Needed 5,000 times a year, this shaft carries a drone motor's rotor and propeller outdoors and must slide out of its bearings by hand. From its rear end face, two bearings of 6 mm bore sit at 1 to 7 mm and 17.7 to 23.7 mm; a preload spring and its seat fill 23.7 to 25 mm and push forward with 14 N; the rotor's cap has a 6.5 mm bore from 26.2 to 33.3 mm, where a propeller with a 6 mm bore and a hub 8 to 12 mm thick sits under an M6 nut. An M4 screw enters the rear end by 5.2 mm to hold a collar; the propeller pulls forward with 83.5 N, and a knock of 200 N can strike the front end sideways.

Side load and close fits call for a hard, ground shaft that resists rust: stainless 420 bar, tempered to 600 MPa yield, turned, hardened where it bends most, then ground.

The journal is 5.992 mm, a sliding fit. A 9.5 mm stop from 25 to 26.2 mm takes the spring on one side and the cap on the other. The cap's seat is 6.52 mm, a 0.02 mm press. Beyond it the pin is 5.97 mm, to enter the propeller.

Grinding needs run-outs beside the stop. They are 0.2 mm deep with 0.4 mm radii in their corners. The rear one, 5.59 mm across and 31 mm from the tip, is the weakest section: 200 N gives 361 MPa.

The shaft is 55.5 mm long. Its M6 thread covers the last 18 mm, so the nut clamps the thinnest hub and still fits over the thickest. The rear M4 thread is 7 mm deep, beyond the screw's reach.

CAD program (CadQuery, mm):

```python
"""Shaft, with its rear end face at z = 0 and its tip toward +Z.

BODY_L and the names that end in _AT count from the motor's mounting face, 2 mm behind that end face.
"""

import cadquery as cq

BODY_L = 35.3  # mounting face to propeller seat
TIP_AT = 57.5
EDGE = 0.2  # edge break
LEAD_IN = 0.5  # chamfer where a piece is pushed on or in
BEARING_BORE = 6
BEARING_W = 6
BEARING_EDGE = 0.3
FRONT_BEARING_AT = 19.7  # the front bearing's rear face
SHIM_T = 0.2
SPRING_H = 1.1
SHIM_AT = FRONT_BEARING_AT + BEARING_W
SPRING_AT = SHIM_AT + SHIM_T
SHAFT_AT = 2
SHAFT_L = TIP_AT - SHAFT_AT
JOURNAL_D = BEARING_BORE - 0.008  # slides in the 606 bearings, g5: with its screw out, the bell comes off by hand
STOP_Z, STOP_D, STOP_L = SPRING_AT + SPRING_H - SHAFT_AT, 9.5, 1.2  # the collar between wave spring and cap
HUB_BORE = 6.5
HUB_SEAT_D, HUB_SEAT_Z, HUB_SEAT_END = HUB_BORE + 0.02, STOP_Z + STOP_L, BODY_L - 0.3 - SHAFT_AT  # press fit in the cap, 160 MPa round its bore
RELIEF_W, RELIEF_RAMP, RELIEF_DEEP, RELIEF_R = 1.2, 0.7, 0.2, 0.4  # rounded run-outs for the grinding wheel
PROP_D = 6
TIP_EDGE = 1
PIN_D = PROP_D - 0.03  # slides in the propeller's bore, and is the thread's crest, 6g
CENTRE_D, CENTRE_DEEP = 1.7, 1.5  # centre hole in the tip
SCREW_D = 4
SCREW_PITCH = 0.7
TAP_DEEP, TAP_DRILL_DEEP = 7, 9.5


def turned(profile):
    """The half section through (radius, z) points, revolved about Z."""
    return cq.Workplane("XZ").polyline(profile).close().revolve(360, (0, 0, 0), (0, 1, 0))


def relief(radius, shoulder, side):
    """A run-out's (radius, z) points, from its seat down to the shoulder; side is the way along Z in which the seat lies."""
    root = radius - RELIEF_DEEP
    return [(radius, shoulder + side * RELIEF_W), (root, shoulder + side * (RELIEF_W - RELIEF_RAMP)), (root, shoulder)]


journal, stop, seat, pin = JOURNAL_D / 2, STOP_D / 2, HUB_SEAT_D / 2, PIN_D / 2
shaft = turned([(0, 0), (journal - BEARING_EDGE, 0), (journal, BEARING_EDGE), *relief(journal, STOP_Z, -1), (stop, STOP_Z),
                (stop, HUB_SEAT_Z), *relief(seat, HUB_SEAT_Z, 1)[::-1], (seat, HUB_SEAT_END - LEAD_IN), (pin, HUB_SEAT_END),
                (pin, SHAFT_L - TIP_EDGE), (pin - TIP_EDGE, SHAFT_L), (CENTRE_D / 2, SHAFT_L), (0, SHAFT_L - CENTRE_DEEP)])
corners = shaft.edges("%CIRCLE").filter(lambda e: STOP_Z - 0.1 < e.Center().z < HUB_SEAT_Z + 0.1)
shaft = corners.sort(lambda e: e.radius())[:2].fillet(RELIEF_R)
# M4 for the retaining screw
shaft = (
    shaft.faces("<Z").workplane(origin=(0, 0, 0))
    .cskHole(SCREW_D, SCREW_D + 2 * EDGE, 90, depth=TAP_DEEP)
    .faces("<Z").workplane(origin=(0, 0, 0))
    .hole(SCREW_D - SCREW_PITCH, TAP_DRILL_DEEP)
)

result = shaft
```
